Please design the hood over a bath controller's electrics. They sit on a U-shaped frame 108.4 mm wide, whose two end walls are 180.6 mm apart over their outsides and 144.5 high from the underside of its floor. The walls carry switches, sockets and a display, which must stay in view up to 130 mm from that underside. The frame has no sides, so the hood must close them, and there is mains voltage behind. The frame is bare stainless steel and is earthed. In the middle of each wall, 138.5 mm above the underside, is an M4 nut. Warm air has to escape through the sides, and no finger may get in. Users see and touch this part, wipe it down, and splash it with water and glycol. It comes off upward for service. We make 1,500 a year.

The frame's own end walls stay in view, so the hood is a top with two sides, in 1.5 mm DC01 steel, powder-coated. It is 112 mm wide and 184 long, and the sides are 149 mm deep, enough to reach past the frame's floor.

Those sides are longer than the top is wide. On a brake the first side would hit the punch during the second bend, so a channel die wipes both down in one stroke. The slots are pierced after that, by punches from the side.

At each end a 15 mm lip, 101 mm wide, turns down over the frame's wall and takes one M4 screw, 9 mm below the top. Reliefs beside the lips keep the bends apart. Between the lips there is 181 mm, so the hood drops over the frame with 0.4 mm of play.

With powder all over, nothing would surely earth the hood: it would lie between the hood and both the frame and the screws' heads, and a mains wire that came loose could make the hood live. So the inner faces of both lips are masked from the powder, and the screws clamp bare steel to the earthed frame. A smear of contact grease keeps rust off them.

Each side has two banks of 13 upright slots, 25 x 2 mm. They let warm air out and are far too narrow for a finger.

The model, in CadQuery:

```python
"""Cover.

The origin is the middle of the hood's top face, with z up; the underside of the frame's floor is at z = -147.5.
HEAD_REAR, HEAD_FRONT, HEAD_TOP, LIP_SCREW and COVER_SLOTS are places on the whole bath, from its rear edge and the bench.
"""

import cadquery as cq

THICK = 1.5
BEND_R = 1.5
CLEAR = {3: 3.4, 4: 4.5}
HEAD_W, HEAD_REAR, HEAD_FRONT, HEAD_TOP, COVER_H = 112, 38, 222, 632, 149
HEAD_MID = (HEAD_REAR + HEAD_FRONT) / 2
LIP_W, LIP_H, LIP_SCREW = 101, 15, (0, 623)
SLOT, SLOT_PITCH = (25, 2), 4.65
COVER_SLOTS = [(131, 572.5), (131, 509)]
COVER_BANK = 13

length, bend = HEAD_FRONT - HEAD_REAR, BEND_R + THICK
end = length / 2

# top sheet with its two side flanges
inside = (
    cq.Workplane("XY", origin=(0, 0, -THICK))
    .box(HEAD_W - 2 * THICK, length, COVER_H - THICK, centered=(True, True, False))
    .translate((0, 0, THICK - COVER_H))
    .edges("|Y and >Z")
    .fillet(BEND_R)
)
cover = (
    cq.Workplane("XY", origin=(0, 0, -COVER_H))
    .box(HEAD_W, length, COVER_H, centered=(True, True, False))
    .edges("|Y and >Z")
    .fillet(bend)
    .cut(inside)
)

# reliefs beside the lip
reliefs = (
    cq.Workplane("XY")
    .pushPoints([(0, -end), (0, end)])
    .rect(HEAD_W - 2 * bend - 1, 2 * bend + 2)
    .extrude(2.5, both=True)
)
cover = cover.cut(reliefs)

# lips, bent down at both ends; their inner faces are masked from the powder, to earth the hood
lip = (
    cq.Workplane("YZ")
    .moveTo(end - bend - 2, 0)
    .lineTo(end - bend, 0)
    .tangentArcPoint((end, -bend), relative=False)
    .lineTo(end, -LIP_H)
    .lineTo(end - THICK, -LIP_H)
    .lineTo(end - THICK, -bend)
    .tangentArcPoint((end - bend, -THICK), relative=False)
    .lineTo(end - bend - 2, -THICK)
    .close()
    .extrude(LIP_W / 2, both=True)
    .edges("|Y")
    .edges("<Z")
    .fillet(4)
)
cover = cover.union(lip).union(lip.mirror("XZ"))

# screw holes through both lips
screws = (
    cq.Workplane("XZ", origin=(0, 0, -HEAD_TOP))
    .pushPoints([LIP_SCREW])
    .circle(CLEAR[4] / 2)
    .extrude(length, both=True)
)
cover = cover.cut(screws)

# banks of slots through both sides
slots = (
    cq.Workplane("YZ", origin=(0, -HEAD_MID, -HEAD_TOP))
    .pushPoints(
        [
            (y + (i - (COVER_BANK - 1) / 2) * SLOT_PITCH, z)
            for y, z in COVER_SLOTS
            for i in range(COVER_BANK)
        ]
    )
    .slot2D(*SLOT, angle=90)
    .extrude(HEAD_W, both=True)
)
result = cover.cut(slots)
```
